- Backs up the side wall of a robot's frame where a wheel rocker's pin is bolted on; two per robot, 600 a year.
- Datum: floor level at the wheel axle; y rearward, z up, x outward from the robot's middle, mm.
- Side wall: 5 thick, inner face x 150. It has openings at y below 48, and at y 132–172 from z 98 up.
- Pin: axis y 150, z 62, held by an M12 bolt that reaches 16.8 past the wall's inner face.
- Load: about 1.6 kN upward on the pin when the 200 kg payload stands 130 off centre to its side, 18.5 outside the wall's outer face.
- Floor plate: top z 39, with a 20.2 mm square opening at x 140, y 112.
- An electric unit, 20 wide, stands on top at x 140, with M4 screws at y 50 and 136 that reach 6 deep.
- Room: inward to x 128, rearward to y 185.

The pin overhangs a 5 mm wall and loads it with 1.6 kN × 18.5 mm = 30 N m. The boss carries this on into the floor plate and gives the bolt its thread.

It is a 20 mm block of S235, laser cut and welded to wall and floor. That thickness holds all 16.8 mm of the bolt's thread, 1.4 times its diameter. It also matches the electric unit's width and leaves 2 mm of the room inward. The block is 136 mm long, to spread the moment along the wall, and 53 mm high, so its top at z 92 stays 6 mm under the wall's upper opening.

A tab sets it in the floor's square hole. 20 mm plate can be up to 21.0 mm thick as rolled (EN 10029), 0.8 mm more than the hole, so a tab of the plate's full thickness might not go in. Before welding, the tab is milled on both faces to 18 mm, in the middle of the plate's thickness. With 21.0 mm plate against the wall it then lies from x 130.5 to 148.5, inside the hole's 129.9 to 150.1, and one part serves both sides of the robot. The side wall sets the block across the robot, and the tab's 20 mm length sets it along the wall. The M12 thread is cut after welding, in line with the pin's seat in the wall. The two M4 threads in the top are blind and 8 mm deep. A 60 × 21 mm window takes out about 0.19 kg.

CAD program (FreeCAD, mm):

```python
"""Pivot boss. Spreads the moment of a rocker's pin over side wall and floor and takes its bolt; an electric unit is screwed to its top. It lies about x = 0."""

import math
import FreeCAD as App
import Part
from FreeCAD import Vector

PLATE = 5
FLOOR_Z = 34
BOSS, BOSS_Y, BOSS_TAB = (136, 53, 20), 112, 20  # length, height and thickness of the boss behind a rocker's pin
BOSS_TAB_T = 18  # the tab is milled to this on both faces, as the plate may be 21.0 thick as rolled
BOSS_WINDOW, BOSS_TAP = (94, 60, 21), 8  # middle, length and height; depth of the threads in its top
ROCKER_ARM = 150
ROCKER_PIN_Z = 62
WALL_BOX_Y = 93
WALL_BOX_EAR = 43


def tan(angle):
    return math.tan(math.radians(angle))


FLOOR_TOP = FLOOR_Z + PLATE
BOSS_TOP = FLOOR_TOP + BOSS[1]
PITCH = {3: 0.5, 4: 0.7, 5: 0.8, 6: 1, 8: 1.25, 12: 1.75}
ENDS = (-1, 1)  # front, rear


def around(centre, points):
    return [(centre[0] + u, centre[1] + v) for u, v in points]


WALL_BOX_EARS = [(0, e * WALL_BOX_EAR) for e in ENDS]


def block(length, width, height, y, z):
    """Box about x = 0 and the given y, standing on z."""
    return Part.makeBox(width, length, height, Vector(-width / 2, y - length / 2, z))


def blind_threads(z, points, d, depth):
    """Tapped that deep, with the core hole and the drill's point below."""
    core, below = (d - PITCH[d]) / 2, depth + 3 * PITCH[d]
    down = Vector(0, 0, -1)
    tools = []
    for x, y in points:
        thread = Part.makeCylinder(d / 2, depth, Vector(x, y, z), down)
        drill = Part.makeCylinder(core, below, Vector(x, y, z), down)
        point = Part.makeCone(core, 0, core / tan(59), Vector(x, y, z - below), down)
        tools.append(thread.multiFuse([drill, point]))
    return tools


length, height, thickness = BOSS
boss = block(length, thickness, height, BOSS_Y, FLOOR_TOP)

tab_height = 2 * (PLATE - 0.5)
tab = block(BOSS_TAB, BOSS_TAB_T, tab_height, BOSS_Y, FLOOR_TOP - tab_height / 2)  # central, so that the boss serves both sides
boss = boss.fuse(tab).removeSplitter()

middle, window_length, window_height = BOSS_WINDOW
window = block(window_length, thickness, window_height, middle, FLOOR_TOP + height / 2 - window_height / 2)
window = window.makeFillet(8, [e for e in window.Edges if e.BoundBox.XLength > thickness / 2])
boss = boss.cut(window)

pin_hole = Part.makeCylinder(12 / 2, thickness, Vector(-thickness / 2, ROCKER_ARM, ROCKER_PIN_Z), Vector(1, 0, 0))
boss = boss.cut(pin_hole)

for tapped in blind_threads(BOSS_TOP, around((0, WALL_BOX_Y), WALL_BOX_EARS), 4, BOSS_TAP):
    boss = boss.cut(tapped)

result = boss.removeSplitter()
Part.show(result)
```
